Your part is the fixed half of a robot's wrist joint: it turns with the forearm's roll shaft, and the hand swings about it by 120° each way.

Datum: the wrist centre, x forward along the shaft, y along the bend axis.
- Rear, x = -155: a flange with a 112 mm spigot 6 mm high, eight M8 screws at 68 mm radius and a 6 mm dowel. Rubber pads on it, 66 mm above and below the axis, overlap your part by 5 mm.
- Side, y = 61: a reducer's output with a 104 mm spigot and eight M10 screws at 66 mm radius, none of them toward the rear.
- Side, y = -79: a 70 x 100 x 16 mm bearing.

Inside, two mitre wheels 94 mm across turn, one behind the centre and one toward the reducer. A 70 mm bearing snout enters from the rear. The hand sweeps round the bend axis at 82 mm radius up to y = 8, at 92 mm at y = 30 and at 127 mm from y = 46.

Payload bends the joint with 600 N m; peak drive torque is 2,060 N m in roll and 1,950 N m in bend. It holds grease. Build 1,000 yearly.

Three machined faces on two crossing axes, with gears and grease between them, ask for a cored casting. Ductile iron gives strong threads for the M8 and M10 screws and takes shock.

The head is a drum round the bend axis. Its outside stays within 76 mm radius where the hand sweeps close, and swells to 105 mm toward the reducer, where there is more room. The room within is 120 mm across at the gears, and narrows toward both sides to leave metal for the seats: 100 mm for the bearing, 104 mm for the reducer's spigot.

The neck running back is about 134 x 120 mm round a 102 mm bore, with walls of 9 mm at the thinnest. Payload stress there stays under 10 MPa. It widens to a 156 mm flange with the 112 mm pilot. Flats at 66 mm above and below let the pads pass. Two M8 ports in the head's wall serve for changing grease.

The part in CadQuery (millimetres):

```python
"""Wrist housing."""

import math
import cadquery as cq


def polar(radius, angle, centre=(0, 0)):
    return centre[0] + radius * math.cos(math.radians(angle)), centre[1] + radius * math.sin(math.radians(angle))


# bolts: points, m, length, grip; grip: what lies under the head
PITCH = {3: 0.5, 4: 0.7, 5: 0.8, 6: 1, 8: 1.25, 10: 1.5, 12: 1.75, 16: 2, 20: 2.5}
LEAD = 0.8  # lead-in chamfer of seats and spigots
TIGHT = 0.02  # mean interference of a bearing's ring, on a ground journal or in a ground or fine-bored seat
GREASE_PLUG = (8, 10)
SMALL_DOWEL = (6, 16)
DOWEL_ROOM = 5
MARK = (3.4, 2)  # witness marks: a spot on each side of a joint, in line at the axis's zero
WRIST_BACK, WRIST_FLANGE_D, WRIST_BORE, PAD_FLAT = -155, 156, 104, 66
WRIST_PILOT, WRIST_SEAT = (112, 7), (WRIST_BORE, 32)
WRIST_BOLTS = ([polar(68, a + b) for a in (0, 180) for b in (-42, -14, 14, 42)], 8, 30, 20)
WRIST_DOWEL = [(68, 0)]
WRIST_PLUG_ANGLES = (-82, -32)
WRIST_TOP, WRIST_UNDER, WRIST_HALF = -79, 61, 60
WRIST_HEAD = [(0, WRIST_TOP), (62, WRIST_TOP), (71, -62), (76, 8), (88, 30), (105, 46), (104, WRIST_UNDER), (0, WRIST_UNDER)]
BEND_OUTPUT_BOLTS = ([polar(66, s * a) for a in (18, 54, 90, 126) for s in (1, -1)], 10, 75, 60)
TRAIN_R = 60
TRUNNION_BEARING = (70, 100, 16)  # bore, outside, width


def outline(points, rounded, radius):
    """A sketch through (u, v) corners; the corners that the selector takes are rounded."""
    return cq.Sketch().polygon(points + points[:1]).vertices(rounded).fillet(radius)


def spin(workplane, sketch):
    """Revolves a half section about the y of a workplane."""
    return workplane.placeSketch(sketch).revolve(360, (0, 0), (0, 1))


def bore(plane, d, depth):
    """A seat with a lead-in at its mouth; the plane's y points out of the face."""
    points = [(0, 0), (d / 2 + LEAD, 0), (d / 2, -LEAD), (d / 2, -depth), (0, -depth)]
    return cq.Workplane(plane).polyline(points).close().revolve(360, (0, 0), (0, 1))


def tap(workplane, points, m, length, grip):
    """The tapped holes of a bolted joint; blind ones run three and a half pitches past the tip."""
    return workplane.pushPoints(points).circle(m / 2).extrude(length - grip + 3.5 * PITCH[m])


HEAD_SLOPE = (WRIST_HEAD[3][0] - WRIST_HEAD[2][0]) / (WRIST_HEAD[3][1] - WRIST_HEAD[2][1])
PLUG_R = WRIST_HEAD[3][0] - HEAD_SLOPE * WRIST_HEAD[3][1]
TRUNNION_SEAT = (TRUNNION_BEARING[1] - TIGHT, TRUNNION_BEARING[2])


def wrist_skin():
    head = spin(
        cq.Workplane("XY"),
        outline(WRIST_HEAD, cq.selectors.BoxSelector((70, -63, -1), (89, 31, 1)), 12),
    )
    flange = spin(
        cq.Workplane("YX", origin=(WRIST_BACK, 0, 0)),
        outline(
            [(0, 0), (WRIST_FLANGE_D / 2, 0), (WRIST_FLANGE_D / 2, 16), (WRIST_HALF - 2, 28), (0, 28)],
            cq.selectors.NearestToPointSelector((WRIST_FLANGE_D / 2, 16, 0)),
            3,
        ),
    )
    neck = (
        cq.Workplane("YZ", origin=(WRIST_BACK + 5, -7, 0))
        .rect(134, 2 * WRIST_HALF)
        .extrude(-WRIST_BACK - 5)
        .edges("|X")
        .fillet(52)
    )
    # flats, which clear the stop pads
    flats = (
        cq.Workplane("XZ")
        .pushPoints([(WRIST_BACK + 14, s * (PAD_FLAT + WRIST_FLANGE_D) / 2) for s in (1, -1)])
        .rect(28, WRIST_FLANGE_D - PAD_FLAT)
        .extrude(WRIST_HALF, both=True)
    )
    return head.union(flange).union(neck).cut(flats)


def wrist_room():
    points = [(0, WRIST_TOP - 20), (44, WRIST_TOP - 20), (44, -58), (60, -50), (60, 28), (49, 36), (49, WRIST_UNDER + 20), (0, WRIST_UNDER + 20)]
    passage = cq.Workplane("YZ").circle(WRIST_BORE / 2 - 1).extrude(WRIST_BACK - 20)
    return passage.union(spin(cq.Workplane("XY"), outline(points, ">X", 5)))


back = cq.Workplane("YZ", origin=(WRIST_BACK, 0, 0))
under = cq.Workplane("XZ", origin=(0, WRIST_UNDER, 0))

piece = (
    wrist_skin()
    .cut(wrist_room())
    .cut(bore(cq.Plane((WRIST_BACK, 0, 0), (0, 1, 0), (0, 0, 1)), *WRIST_PILOT))
    .cut(bore(cq.Plane((0, WRIST_UNDER, 0), (1, 0, 0), (0, 0, 1)), *WRIST_SEAT))
    .cut(bore(cq.Plane((0, WRIST_TOP, 0), (1, 0, 0), (0, 0, -1)), *TRUNNION_SEAT))
    .cut(tap(back, *WRIST_BOLTS))
    .cut(back.pushPoints(WRIST_DOWEL).circle(SMALL_DOWEL[0] / 2).extrude(SMALL_DOWEL[1] / 2 + DOWEL_ROOM))
    .cut(tap(under, *BEND_OUTPUT_BOLTS))
)

# grease plugs, square to the head's cone
for angle in WRIST_PLUG_ANGLES:
    c, s = polar(1, angle)
    plane = cq.Plane((PLUG_R * c, 0, PLUG_R * s), (-s, 0, c), (c, -HEAD_SLOPE, s))
    piece = piece.cut(cq.Workplane(plane).circle(GREASE_PLUG[0] / 2).extrude(-20))

mark = cq.Workplane("XZ", origin=(-TRAIN_R - 20, WRIST_TOP + 5, 0)).circle(MARK[0] / 2).extrude(-MARK[1])
result = piece.cut(mark)
```
